When the fence hides the key hole of a router table, the user reaches underneath and turns the lift screw by its foot. This piece is the grip.

- Sits on the screw's 7.94 mm stainless shank, under a 10 mm shoulder, and turns with it by a 3 × 14 mm spring pin across the axis.
- Fills the 9 mm between that shoulder and a bronze thrust bush of 11.5 mm diameter, passing 30 N down.
- The router barrel slides past with its surface 8.5 mm from the screw's axis.
- Its top is also the end stop for a bronze nut with a 15.5 mm collar.
- Turning takes 0.05 N m with finger and thumb.
- Dusty, dry workshop; handled bare.
- 1,500 a year, one on each table.

The passing barrel limits the radius to less than 8.5 mm. A diameter of 15.5 mm leaves 0.75 mm of clearance and needs 0.05 / 0.00775 = 6.5 N at the rim, easy for two fingers. A straight knurl gives the grip.

Stainless 303 stands bare handling, bears on the bronze bush and takes the nut's stop. The wheel is turned and knurled from bar, then cross-drilled.

It is 9 mm long, so the screw's shoulder rests on its top face and the lifting thrust goes straight through to the bush and the pin carries only torque. At the end stop the pin also holds the wheel against the nut's push. The 8 mm bore slips over the shank. The 3 mm cross hole lies at mid-length, and the 14 mm pin ends 0.75 mm inside the rim at each side, away from fingers and barrel. Chamfers of 0.6 mm take the sharpness off the knurl's ends.

The part in CadQuery (millimetres):

```python
"""Thumb wheel. Turns the lift screw from below, carries its thrust, and is the bronze nut's bottom stop."""

from math import pi, sqrt
import cadquery as cq

KNURL_PITCH, KNURL_W = 0.8, 0.35
WHEEL_D = 15.5
WHEEL_L = 9
WHEEL_BORE = 8
PIN_D = 3
LEAD_IN = 0.6


def knurled_head(d, thickness, chamfered):
    """A straight-knurled head that hangs from z = 0."""
    head = (
        cq.Workplane("XY")
        .circle(d / 2)
        .extrude(-thickness)
        .edges("%CIRCLE")
        .chamfer(chamfered)
    )
    grooves = (
        cq.Workplane("XY")
        .polarArray(d / 2, 0, 360, round(pi * d / KNURL_PITCH))
        .polygon(4, KNURL_W * sqrt(2))
        .extrude(-thickness)
    )
    return head.cut(grooves)


bore = cq.Workplane("XY").circle(WHEEL_BORE / 2).extrude(-WHEEL_L)
pin_hole = (
    cq.Workplane("XZ", origin=(0, 0, -WHEEL_L / 2))
    .circle(PIN_D / 2)
    .extrude(WHEEL_D, both=True)
)
wheel = knurled_head(WHEEL_D, WHEEL_L, LEAD_IN).cut(bore).cut(pin_hole)

result = wheel
```
